Colleagues look into our clean bench through windows in its side walls. Each window has a pane on both faces of the wall, and one design serves all four places.

Datum is the centre of the opening, on the wall's face. The opening is 378 mm square with 1.2 mm corner radii. A steel ledge runs all round it, 10 wide and 11 below the wall's face. The pane lies toward this ledge and must not stand out of the wall.

An ultraviolet lamp of 254 nm disinfects the inside, and none of that light may reach people outside. The pane is wiped with 70% ethanol at 10 to 40 °C. People sit right beside it, so a broken pane must not leave long, sharp pieces. It carries nothing but its own weight. Yearly need: 2,400.

Clear to the eye but closed to 254 nm: ordinary soda-lime glass does both. It also stands years of ultraviolet and ethanol, where acrylic would craze and polycarbonate would yellow. Toughening makes it break into small, blunt pieces.

A toughened pane can't be cut or drilled afterwards. The shape is therefore a plain square without holes, finished before it goes into the furnace, and it is held by its rim alone.

It measures 374 mm, which leaves 2 mm all round for silicone, so that glass never touches steel at its edge. It still overlaps the ledge by 8 mm, enough for a 6 mm glazing tape. With 1 mm of tape and 5 mm of glass, its face lies 5 mm below the wall's.

The weight is 0.374 x 0.374 m x 5 mm x 2.5 = 1.75 kg, or 17 N, which tape and silicone carry together. The corners are rounded to 2 mm.

CAD program (CadQuery, mm):

```python
"""Pane. The origin is the centre of the face that lies on the tape, 10 below the wall's face; z points out of the wall."""

import cadquery as cq

WINDOW = 378
GLASS = 5
PANE_ROOM = 2
PANE, PANE_R = WINDOW - 2 * PANE_ROOM, 2

length = PANE
width = PANE
t = GLASS
r = PANE_R

result = (
    cq.Workplane("XY")
    .rect(length, width)
    .extrude(t)
    .edges("|Z")
    .fillet(r)
)
```
